- Carries the tilting pilot's camera, a thermal camera and a lamp driver in a quadcopter's nose.
- Datum: aircraft centre at floor level, nose toward −y, mm.
- Holds on two 3.5 mm posts at (±16.4, −63.4), z = 9 to 34, between a ring and a plate. The plate ends at y = −64 between x = ±11.8; outside that its edge curves forward round the rotors, to y = −69.9 at the posts.
- Camera: pivot axis at y = −68, z = 22.3; pivot faces 20.2 apart; M2 screws with 4 × 1 silicone washers that must hold the angle. Tilt 30° down to 34° up. Its board is 19 square, with its back 7.2 behind the pivot.
- Lamp driver: upright at y = −52.5, M2 screws at x = ±12.9, z = 30.4. Seats reach 80 °C.
- Thermal camera: M2 at (±9, −45.5), seat at z = 13.
- Belly cover: M2 from below at (±13.1, −56), seat at z = 9.
- Stay 47 from the rotor axes (±62.5, −47.5).
- Landings of 10 g. 400 a year.

Seats at 80 °C rule out PETG, so I print it in ASA, standing, with the post bores upright and round.

Two cheeks 5.7 mm thick stand 20.6 mm apart, which leaves the camera 0.2 mm on each side. The screw heads have 0.8 mm for a 1 mm washer, and that squeeze gives the friction. A buttress between the cheeks meets the camera's board at 30° down, so the stop does not rest on the screws.

Sleeves beside the cheeks spring onto the posts with 3.4 mm bores. They are slit toward the rotors, where the 47 mm limit leaves no room for a wall anyway, and they need no screws.

A low sill in front and a tie 6 mm wide behind join the cheeks under the camera. Two short arms reach back to the thermal camera. All board and cover screws run in heat-set inserts, in 3 mm bores, because these joints are opened for service.

The part in FreeCAD (millimetres):

```python
"""Nose cage."""

import math
import FreeCAD as App
import Part
from FreeCAD import Vector

ROTOR_X, ROTOR_Y = 62.5, 47.5
SKID_H = 6
GUARD_T = 3
POST_L = 25
GUARD_TOP = SKID_H + GUARD_T
PLATE_Z = GUARD_TOP + POST_L
M2_PRINTED = 2.3
INSERT_D, INSERT_L = 3, 3  # M2 heat-set insert
LEAD_IN = 0.3
RING_R, RING_W = 48.8, 5
SPOKE_ANGLE = 19
NOSE_Y = 64
CORNER_R = 3
BODY_POST = (ROTOR_X - RING_R * math.cos(math.radians(SPOKE_ANGLE)), ROTOR_Y + RING_R * math.sin(math.radians(SPOKE_ANGLE)))
POST_D = 3.5
PROP_D = 90
ROTOR_ROOM = PROP_D / 2 + 2  # nothing fixed comes nearer to a rotor's axis
CHEEK_IN, CHEEK_OUT, CHEEK_FRONT, CHEEK_BACK, CHEEK_RISE, CHEEK_EDGE = 10.3, 16, -71, -52.5, 1.5, 0.7
SLEEVE_OUT, SLEEVE_FRONT, SLEEVE_R, SLEEVE_SLIT = 20.7, 68.6, 2.8, 2.2
POST_BORE = POST_D - 0.1
SILL_H, SILL_W, TIE_W = 2.2, 2.4, 6
PIVOT, TILT, TILT_RANGE, PIVOT_HEAD_X, PIVOT_NOTCH = (0, -68, 22.3), 30, [-60, 4], 14.8, 5
FRICTION_D = 4
FRICTION_GAP = 0.8
CASE_W = 19
CASE_BACK = -6
CAMERA_BOARD_T = 1.2
DRIVER_Z = 26.8
DRIVER_SCREW = (12.9, -3.6)
THERMAL_Y = -45.5
THERMAL_H = 6
THERMAL_HOLES = 18
BELLY_T = 2
BELLY_SCREW = (13.1, 56)
BOSS_D = 5.6
THERMAL_Z = GUARD_TOP - BELLY_T + THERMAL_H
X, Y, Z = Vector(1, 0, 0), Vector(0, 1, 0), Vector(0, 0, 1)


def corner(x, y):
    """A corner of an outline."""
    return [Vector(x, y, 0)]


def arc(x, y, r, start, end):
    """Three points of an arc about (x, y), between two angles in degrees."""
    angles = [math.radians(a) for a in (start, (start + end) / 2, end)]
    return [Vector(x + r * math.cos(a), y + r * math.sin(a), 0) for a in angles]


def prism(z, height, *runs):
    """A prism on z whose outline joins corners and arcs by straight lines."""
    edges = []
    for run, following in zip(runs, runs[1:] + runs[:1]):
        if len(run) == 3:
            edges.append(Part.Arc(*run).toShape())
        if (following[0] - run[-1]).Length > 1e-6:
            edges.append(Part.LineSegment(run[-1], following[0]).toShape())
    solid = Part.Face(Part.Wire(edges)).extrude(Vector(0, 0, height))
    return solid.translated(Vector(0, 0, z))


def lead_in(d):
    """The chamfer at the mouth of a bore that runs down from z = 0."""
    return Part.makeCone(d / 2 - 0.1, d / 2 + LEAD_IN, LEAD_IN + 0.1, Vector(0, 0, -LEAD_IN - 0.1))


def plate_room(grow=0):
    """The room of the plate above one side of the nose."""
    r = RING_R + RING_W / 2 + grow
    front = -NOSE_Y - grow
    y = front - CORNER_R
    x = ROTOR_X - math.sqrt((r + CORNER_R) ** 2 - (ROTOR_Y + y) ** 2)
    angle = math.degrees(math.atan2(-ROTOR_Y - y, ROTOR_X - x))
    return prism(
        PLATE_Z, CHEEK_RISE,
        corner(0, front),
        arc(x, y, CORNER_R, 90, angle),
        arc(ROTOR_X, -ROTOR_Y, r, 180 + angle, 270),
        corner(ROTOR_X, 0),
        corner(0, 0),
    )


def post_sleeve():
    """The sleeve that slides onto a nose post."""
    back = BODY_POST[1] - 3.2
    inner = CHEEK_OUT - 2
    front = CHEEK_FRONT + CHEEK_EDGE + 0.2
    return prism(
        GUARD_TOP, POST_L,
        corner(inner, front),
        corner(CHEEK_OUT, front),
        arc(CHEEK_OUT + 1, -SLEEVE_FRONT - 1, 1, 180, 90),
        arc(SLEEVE_OUT - SLEEVE_R, -SLEEVE_FRONT + SLEEVE_R, SLEEVE_R, -90, 0),
        arc(SLEEVE_OUT - SLEEVE_R, -back - SLEEVE_R, SLEEVE_R, 0, 90),
        corner(inner, -back),
    )


def sleeve_room():
    """What the sleeve leaves free: the post, and the rotor's room, toward which it is slit."""
    height = POST_L + CHEEK_RISE
    post = Vector(BODY_POST[0], -BODY_POST[1], GUARD_TOP)
    slit = Part.makeBox(POST_BORE, SLEEVE_SLIT, height, Vector(0, -SLEEVE_SLIT / 2, 0))
    slit.rotate(Vector(0, 0, 0), Z, SPOKE_ANGLE)
    slit.translate(post)
    return [
        Part.makeCylinder(ROTOR_ROOM, height, Vector(ROTOR_X, -ROTOR_Y, GUARD_TOP)),
        Part.makeCylinder(POST_BORE / 2, height, post),
        slit,
    ]


lowest = App.Placement(Vector(*PIVOT), App.Rotation(X, 90 - TILT - TILT_RANGE[0]))
top, foot = (lowest.multVec(Vector(0, up - CASE_W / 2, CASE_BACK - CAMERA_BOARD_T)) for up in (2, -0.5))

# one side of the cage
cheek = Part.makeBox(CHEEK_OUT - CHEEK_IN, CHEEK_BACK - CHEEK_FRONT, POST_L + CHEEK_RISE, Vector(CHEEK_IN, CHEEK_FRONT, GUARD_TOP))
cheek = cheek.makeFillet(2.5, [
    e for e in cheek.Edges
    if abs(e.CenterOfMass.y - CHEEK_FRONT) < 0.01 and abs(e.CenterOfMass.z - PLATE_Z - CHEEK_RISE) < 0.01
])
cheek = cheek.makeChamfer(CHEEK_EDGE, [
    e for e in cheek.Edges
    if e.BoundBox.XLength < 0.1 and e.CenterOfMass.z > GUARD_TOP + 1 and e.CenterOfMass.y < CHEEK_BACK - 1
])
sleeve = post_sleeve()  # the sleeves, blended into the cheeks

sill_l = 2 * (CHEEK_IN + CHEEK_EDGE)
sill = Part.makeBox(sill_l, SILL_W, SILL_H, Vector(-sill_l / 2, CHEEK_FRONT, GUARD_TOP))
tie = Part.makeBox(sill_l, TIE_W, 2 * SILL_H, Vector(-sill_l / 2, CHEEK_BACK - TIE_W, GUARD_TOP))  # rear tie

# the camera's board meets this buttress at its lowest tilt
points = [(top.y, top.z), (foot.y, foot.z), (foot.y, GUARD_TOP), (CHEEK_BACK, GUARD_TOP), (CHEEK_BACK, foot.z), (foot.y + 0.5, top.z + 1)]
buttress = Part.Face(Part.makePolygon([Vector(-3, y, z) for y, z in points + points[:1]])).extrude(Vector(6, 0, 0))

# two arms carry the thermal camera
arm = prism(
    GUARD_TOP, THERMAL_Z - GUARD_TOP,
    arc(THERMAL_HOLES / 2, THERMAL_Y, BOSS_D / 2, 0, 180),
    corner(THERMAL_HOLES / 2 - BOSS_D / 2, CHEEK_BACK - 1),
    corner(THERMAL_HOLES / 2 + BOSS_D / 2, CHEEK_BACK - 1),
)

side = cheek.multiFuse([sleeve, arm]).removeSplitter()
for room in sleeve_room():
    side = side.cut(room)
side = side.cut(plate_room(0.2))

head_x = PIVOT_HEAD_X - FRICTION_GAP
cuts = [
    Part.makeCylinder(FRICTION_D / 2 + 0.1, 10, Vector(head_x, PIVOT[1], PIVOT[2]), X),
    Part.makeCylinder(M2_PRINTED / 2, 10, Vector(head_x - 5, PIVOT[1], PIVOT[2]), X),
    # way for the key
    Part.makeBox(8, 6.2, PIVOT_NOTCH, Vector(CHEEK_OUT, PIVOT[1] - 1 - 6.2 / 2, PIVOT[2] - PIVOT_NOTCH / 2)),
    lead_in(POST_BORE).translated(Vector(BODY_POST[0], -BODY_POST[1], PLATE_Z)),
    Part.makeCylinder(INSERT_D / 2, INSERT_L + 2, Vector(BELLY_SCREW[0], -BELLY_SCREW[1], GUARD_TOP)),
    Part.makeCylinder(INSERT_D / 2, INSERT_L + 1, Vector(THERMAL_HOLES / 2, THERMAL_Y, THERMAL_Z), -Z),
    Part.makeCylinder(INSERT_D / 2, INSERT_L + 1, Vector(DRIVER_SCREW[0], CHEEK_BACK, DRIVER_Z - DRIVER_SCREW[1]), -Y),
]
for tool in cuts:
    side = side.cut(tool)
side = side.removeSplitter()

cage = side.multiFuse([side.mirror(Vector(0, 0, 0), X), sill, tie, buttress])

result = cage.removeSplitter()
Part.show(result)
```
